A 22 mm cable loom runs along a robot's forearm to its wrist and has to be held off the castings in two places, on the forearm's side and on the wrist's cheek. Each place is a flat face with two M5 threads 24 mm apart. The loom sits in a bought P-clip, 13 mm wide, with one M4 screw 22 mm beside the loom's centre; the centre must stand 46 mm from the forearm's face but 24 mm from the wrist's, and the loom tugs lightly at every move. With two in each of 300 robots, 600 are needed a year.

Two places with different distances could mean two brackets. One does for both, because the clip can point either way from its screw.

It is an angle of 4 mm mild steel, 42 mm wide, laser-cut and folded once. The leg on the casting is 32 mm long with two 5.5 mm holes, 24 mm apart. The other leg stands out 55 mm and has two M4 threads, 24 and 46 mm from the face. On the forearm the clip uses the inner thread and points outwards, so the loom lies at 24 + 22 = 46 mm. On the wrist it uses the outer thread and points inwards, to 46 − 22 = 24 mm.

At 4 mm the sheet holds an M4 thread of more than five turns without a nut, and is stiff enough for a tugging loom.

The model, in CadQuery:

```python
"""Clip bracket."""

import cadquery as cq

CLEARANCE = {3: 3.4, 4: 4.5, 5: 5.5, 6: 6.6, 8: 9, 10: 11, 12: 13.5}
SHEET, BEND_R, LEG, LEG_HOLE = 4, 4, 32, 24
CLIP_SCREW_PITCH = 24
CLIP_OFFSET = 22

WIDE = 42
REACH = LEG_HOLE + CLIP_OFFSET + 9
CORNER_R = 4
TAP = 4

PAIR = [(x * CLIP_SCREW_PITCH / 2, LEG_HOLE) for x in (-1, 1)]
TAPS = [(0, LEG_HOLE), (0, LEG_HOLE + CLIP_OFFSET)]


def make_clip_bracket():
    """A leg on the wall and a flange that stands off it."""
    section = [(0, 0), (LEG, 0), (LEG, SHEET), (SHEET, SHEET), (SHEET, REACH), (0, REACH)]
    bracket = cq.Workplane("YZ").polyline(section).close().extrude(WIDE / 2, both=True)

    # The bend
    bracket = bracket.edges(cq.selectors.NearestToPointSelector((0, SHEET, SHEET))).fillet(BEND_R)
    bracket = bracket.edges("|X and <Y and <Z").fillet(BEND_R + SHEET)

    # Rounded corners at the ends of the leg and the flange
    bracket = bracket.edges("|Z and >Y").fillet(CORNER_R)
    bracket = bracket.edges("|Y and >Z").fillet(CORNER_R)

    holes = cq.Workplane("XY").pushPoints(PAIR).circle(CLEARANCE[5] / 2).extrude(SHEET)
    taps = cq.Workplane("XZ").pushPoints(TAPS).circle(TAP / 2).extrude(-SHEET)
    return bracket.cut(holes).cut(taps)


result = make_clip_bracket()
```
